Each motor of a toy quadcopter sticks up through the hull and needs a cover that also keeps it from working out of its press seat in a crash. Heights are from the hull's seam, on the motor's axis. The hull's deck lies from 7.1 to 8 mm and has a 12.7 mm hole. The motor is 7 mm across, with its top at 17.5 mm, in a tower 9.5 mm wide at its foot. A 1.3 mm web runs from the tower toward the rotor, as high as the motor. Two leads rise inboard and arch to 20 mm. Propeller blades sweep over at 24 mm. The motor sheds about 2 W, and a tumble throws it upward with 0.5 N. The cap must go on from above after the hull is closed. Make 400,000 a year.

I make the cap a moulded ABS cup, 12.5 mm across with 1 mm walls. That fills the deck's hole and leaves 0.6 to 0.7 mm round the tower, which narrows upward from its foot. Its top is at 22 mm, 2 mm under the blades, and the 1.3 mm roof clears the leads.

It snaps in, because there is no room for a screw beside the tower. Two barbs reach 0.45 mm out under the deck, with a ramp below and a flat face above that sits 0.15 mm under it. A slot open at the bottom straddles the web and also fixes which way the cap faces.

Two studs hang from the roof to 17.5 mm, over the rim of the motor's can, so the motor can't climb out of its seat. They stand to the sides, clear of the leads. Four slots in the rounded shoulder let the warm air out at the top.

The part in build123d (millimetres):

```python
"""Motor cap."""

from build123d import *

WALL, CASE_WALL = 0.9, 1  # of the hull, and of the cap
DRAFT, LEAST_DRAFT = 1, 0.6
POD_TOP = 8
MOTOR_LENGTH = 20
MOTOR_FACE = -2.5
MOTOR_TOP = MOTOR_FACE + MOTOR_LENGTH
CAP_D, CAP_SHOULDER, CAP_SLOT_R, CAP_SLOT_ARC = 12.5, 1.8, 4.2, 34
CAP_SLOT_ANGLES = (50, 125, 235, 310)
CAP_TOP, CAP_ROOF, CAP_BARB = 22, 1.3, 0.45


def above(z):
    """A sketch plane at height z for features that narrow upward."""
    return Plane.XY.offset(z)


def below(z):
    """A sketch plane at height z for features that narrow downward. Its y is the piece's -y."""
    return Plane((0, 0, z), x_dir=(1, 0, 0), z_dir=(0, 0, -1))


CAP_CATCH = POD_TOP - WALL - 0.15


def cap_dome(wall=0, roof=0):
    with BuildPart() as cup:
        with BuildSketch(above(CAP_CATCH - 1.2)):
            Circle(CAP_D / 2 - wall)
        extrude(amount=CAP_TOP - roof - CAP_CATCH + 1.2, taper=LEAST_DRAFT)
        fillet(cup.edges().group_by(Axis.Z)[-1], CAP_SHOULDER - wall)
    return cup.part


def cap_web_slot():
    with BuildPart() as slot:
        with BuildSketch(above(CAP_CATCH - 2)):
            Polygon((CAP_D / 2 - 2, -0.75), (CAP_D / 2 + 1, -1.3), (CAP_D / 2 + 1, 1.3), (CAP_D / 2 - 2, 0.75), align=None)
        extrude(amount=MOTOR_TOP + 0.3 - CAP_CATCH + 2, taper=DRAFT)
    return slot.part


with BuildPart() as cap:
    add(cap_dome())
    for side in (1, -1):  # barbs under the hull's deck
        with BuildSketch(Plane.YZ):
            Polygon(*[(side * r, z) for r, z in ((CAP_D / 2 - 0.5, CAP_CATCH - 1.2), (CAP_D / 2 - 0.1, CAP_CATCH - 1.2), (CAP_D / 2 + CAP_BARB, CAP_CATCH - 0.2),
                                                 (CAP_D / 2 + CAP_BARB, CAP_CATCH), (CAP_D / 2 - 0.5, CAP_CATCH))][::side], align=None)
        extrude(amount=1, both=True)
    add([cap_dome(CASE_WALL, CAP_ROOF), cap_web_slot()], mode=Mode.SUBTRACT)
    with BuildSketch(below(CAP_TOP - 0.8)):  # studs that keep the motor in its seat
        with Locations((0, 4.2), (0, -4.2)):
            Rectangle(1.1, 2.4)
    extrude(amount=CAP_TOP - 0.8 - MOTOR_TOP, taper=DRAFT)
    with BuildSketch(above(CAP_TOP - CAP_ROOF - 1)):  # cooling slots in the shoulder
        for angle in CAP_SLOT_ANGLES:
            Polygon((0, 0), *[Vector(CAP_D, 0).rotate(Axis.Z, angle + side * CAP_SLOT_ARC / 2) for side in (-1, 1)], align=None)
        Circle(CAP_SLOT_R, mode=Mode.SUBTRACT)
    extrude(amount=CAP_ROOF + 1, mode=Mode.SUBTRACT)

result = cap.part
```
